A floor car of 5 t runs on rails set flush in a hall floor. At each end of the track a bracket on each rail has to stop it. This is the length of rail under that bracket.

- Length 2,800 mm. The head is level with the floor; supports lie 60 mm below it, every 650 mm, the first 100 mm from each end.
- The wheel tread is 43 mm wide and presses with up to 25 kN. The flange beside it needs 2 mm of play.
- The bracket's foot is 15 mm thick and reaches back 150 mm from the rail's outer end. Its two 13.5 mm holes lie on the rail's centre line, 50 and 105 mm from that end, for M12 x 35 bolts.
- The buffers push the bracket toward the rail's end with 10 kN, up to 120 mm above the head.
- The rail is cast into screed, so only its head can be reached.
- Eight a year.

With the underside buried, the bracket has to be bolted from above into the rail itself, so the rail must be solid. I take 40 x 60 flat bar in S355, sawn to length. The 60 mm fills the height from support to floor, and 40 mm under a 43 mm tread leaves the flange its play.

Between supports the wheel gives 25,000 x 650/4 = 4.1 million N mm. On a section modulus of 24,000 mm³ that is 169 N/mm², even without help from the screed.

The 10 kN push tips the bracket about the rail's end and pulls the farther bolt with about 9.3 kN, or 111 N/mm² in an M12. The bolts reach 20 mm into the rail. The two M12 threads are 26 mm deep, so the bolts cannot bottom, and they are blind, with solid steel left below.

The model, in FreeCAD:

```python
"""End rail. The origin is the middle of the bar; z runs along it toward the outer end, and y is up, so the head is y = 30."""

import FreeCAD as App
import Part
from FreeCAD import Vector

RAIL_W = 40
RAIL_H = 60
PANEL_L = 2800
POST_FOOT = 150
POST_BOLTS = (45, 100)
RUN_ON = {4: 3, 6: 4, 12: 6}
FAR = Vector(0, 1, 0)


def tapped_blind(origin, z_dir, d, depth):
    """A thread into the face at the origin, with its tapping drill running on below."""
    core = {4: 3.3, 6: 5, 12: 10.2}[d]
    deep = depth + RUN_ON[d]
    down = z_dir * -1
    thread = Part.makeCylinder(d / 2, depth, origin, down)
    drill = Part.makeCylinder(core / 2, deep, origin, down)
    tip = Part.makeCone(core / 2, 0, 0.3 * core, origin + down * deep, down)
    return thread.fuse([drill, tip]).removeSplitter()


END_RAIL_HOLES, END_RAIL_TAP = [PANEL_L / 2 - POST_FOOT + y for y in POST_BOLTS], 26

rail = Part.makeBox(RAIL_W, RAIL_H, PANEL_L, Vector(-RAIL_W / 2, -RAIL_H / 2, -PANEL_L / 2))
for z in END_RAIL_HOLES:
    rail = rail.cut(tapped_blind(Vector(0, RAIL_H / 2, z), FAR, 12, END_RAIL_TAP))

result = rail
Part.show(result)
```
